In a gearbox selector, a small pin joins each fork's sleeve to the roller that follows the drum's track. Distances are from the axis of the rail that the sleeve slides on: the rail's surface is at 6 mm, the sleeve's outside at 12, and a 5 mm reamed hole runs between them. The roller has a 5.06 mm bore, lies from 12.1 to 22.6, and must turn freely without coming off; its end is 9.1 mm across and the track is 10.5 mm wide. If the fork is blocked, the sloping track pushes the roller sideways with about 720 N at 19.6 mm. Everything is splashed with oil. 800 a year.

The pin is a short cantilever that also serves as a bearing journal. At the sleeve's face it bends under 720 N x 7.6 mm = 5.5 N m, which on a 5 mm round gives about 450 MPa. Bearing steel 100Cr6 at 60 HRC carries that and resists the roller's wear. It is turned, hardened and ground.

One ground diameter of 5.02 mm does both jobs. It presses into the 5 mm hole with 0.02 mm of squeeze and leaves the roller 0.04 mm of play. The stem starts 6.4 mm from the rail's axis, 0.4 clear of the rail, so the sleeve still slides.

A head 7.5 mm across and 1.2 mm thick keeps the roller on, with 0.2 mm of end play in all. It is smaller than the roller's end, so it never touches the track's sides.

CAD program (CadQuery, mm):

```python
"""Shift finger. Its axis is z, which points away from the rail; z = 0 is where the track pushes the roller, 19.6 mm from the rail's axis."""

import cadquery as cq
from math import cos, dist, radians, sin


def polar(r, angle, centre=(0, 0)):
    return (centre[0] + r * cos(radians(angle)), centre[1] + r * sin(radians(angle)))


SMALL = (3, 15, 0.3)
LARGE = (3, 26, -0.3)
SECTOR = (1.5, 42, -0.3)
PINION = (1.5, 14, 0.3)
MESH = 195
SECTOR_MESH = -13
CENTRES = 3 * (SMALL[1] + LARGE[1]) / 2
RAIL = polar(42, MESH - 90, polar(CENTRES / 2, MESH))
RATCHET = (-89, 83.5)  # axis of the shaft whose gear turns the drum
DRUM = polar(1.5 * (SECTOR[1] + PINION[1]) / 2, SECTOR_MESH, RATCHET)
TRACK_R = 22.5

ROLLER_OUT = dist(RAIL, DRUM) - TRACK_R
START = 6.4 - ROLLER_OUT

pin = (
    cq.Workplane("XY", origin=(0, 0, START))
    .circle(5.02 / 2)
    .extrude(3.1 - START)
    .faces("<Z")
    .edges()
    .chamfer(0.3)
)
head = (
    cq.Workplane("XY", origin=(0, 0, 3.1))
    .circle(7.5 / 2)
    .extrude(4.3 - 3.1)
    .faces("<Z or >Z")
    .edges()
    .chamfer(0.3)
)

result = pin.union(head)
```
